Eight of these hold the end caps of a small air cylinder to its barrel. The customer's mounting screws go into the same eight places, so each must also offer a thread. That makes 160,000 a year.

Measured from the seat under the head:
- Outward: a pocket 10 mm wide and 5.7 mm deep; nothing may stand out of it, and it is tightened from there
- Inward: a 7.4 mm hole through 6.3 mm of aluminium cap, then the aluminium barrel, which can be tapped 10.5 mm deep
- Inside, on the same axis: an M4 thread, open from outside, for a class 8.8 screw that pulls up to 4.4 kN
- An M3 screw must also be able to pass right through
- Clamping force on the cap: at least 1 kN
- Damp factory halls

A thread inside a thread leaves little metal, so the outer size comes first. M6 round an M4 leaves 5.3 mm² at the root, or 830 MPa at 4.4 kN. M7 x 1 still passes the 7.4 mm hole and leaves 13.6 mm², or 324 MPa. Soft 304 would yield at that. Cold heading and thread rolling harden it, and a pull test has to confirm the margin.

The head is 9 mm wide and 5.5 mm high, 0.2 mm below the pocket's rim. A twelve-point socket for a 6 mm key is headed into it, 3 mm deep, with a cone below that leads the M4 screw to its thread. The thread runs right through, and its 3.3 mm core passes an M3.

The shank is 6.9 mm thick, then drops to the 6.35 mm blank that the thread is rolled on. At 15 mm long it engages the barrel by 8.7 mm. Tightening to 2 N m gives about 1.4 kN.

The part in CadQuery (millimetres):

```python
"""Collar screw."""

import math
import cadquery as cq

TIE_THREAD = 7
HEAD_D, HEAD_H, HEAD_BREAK = 9, 5.5, 0.4
SOCKET_AF, SOCKET_DEPTH, SOCKET_MOUTH, SOCKET_LEAD = 6.1, 3, 7.3, 0.4  # twelve points, for a 6 mm key
FUNNEL_D, FUNNEL_DEPTH = 5.9, 1.3  # cone under the socket
MOUNT_THREAD, MOUNT_CORE = 4, 3.3  # M4 mounting thread, tapped right through; an M3 screw passes through the core
SHANK_D, SHANK_L, SCREW_L, SCREW_TIP, UNDERHEAD_R = 6.9, 4.5, 15, 0.5, 0.2
NECK_D, NECK_TAPER, THREAD_AT = 6.35, 0.5, 6  # the blank's diameter, left between shank and rolled thread


def socket():
    """Twelve points: two hexagons, 30 degrees apart."""
    hexagon = (
        cq.Workplane("XY")
        .polygon(6, SOCKET_AF / math.cos(math.radians(30)))
        .extrude(SOCKET_DEPTH)
    )
    return hexagon.union(hexagon.rotate((0, 0, 0), (0, 0, 1), 30))


floor = HEAD_H - SOCKET_DEPTH
blank = (
    cq.Workplane("XZ")
    .moveTo(0, -SCREW_L)
    .lineTo(TIE_THREAD / 2 - SCREW_TIP, -SCREW_L)
    .lineTo(TIE_THREAD / 2, -SCREW_L + SCREW_TIP)
    .lineTo(TIE_THREAD / 2, -THREAD_AT)
    .lineTo(NECK_D / 2, -THREAD_AT)
    .lineTo(NECK_D / 2, -SHANK_L - NECK_TAPER)
    .lineTo(SHANK_D / 2, -SHANK_L)
    .lineTo(SHANK_D / 2, -UNDERHEAD_R)
    .tangentArcPoint((UNDERHEAD_R, UNDERHEAD_R))
    .lineTo(HEAD_D / 2 - UNDERHEAD_R, 0)
    .lineTo(HEAD_D / 2, UNDERHEAD_R)
    .lineTo(HEAD_D / 2, HEAD_H - HEAD_BREAK)
    .lineTo(HEAD_D / 2 - HEAD_BREAK, HEAD_H)
    .lineTo(0, HEAD_H)
    .close()
    .revolve(360, (0, 0), (0, 1))
)
funnel_and_mouth = (
    cq.Workplane("XZ")
    .polyline([
        (0, floor - FUNNEL_DEPTH),
        (MOUNT_CORE / 2, floor - FUNNEL_DEPTH),
        (FUNNEL_D / 2, floor),
        (FUNNEL_D / 2, HEAD_H - SOCKET_LEAD),
        (SOCKET_MOUTH / 2, HEAD_H),
        (0, HEAD_H),
    ])
    .close()
    .revolve(360, (0, 0), (0, 1))
)
screw = (
    blank
    .cut(socket().translate((0, 0, floor)))
    .cut(funnel_and_mouth)
    .faces(">Z")
    .workplane(origin=(0, 0, HEAD_H))
    .hole(MOUNT_THREAD)
)

result = screw
```
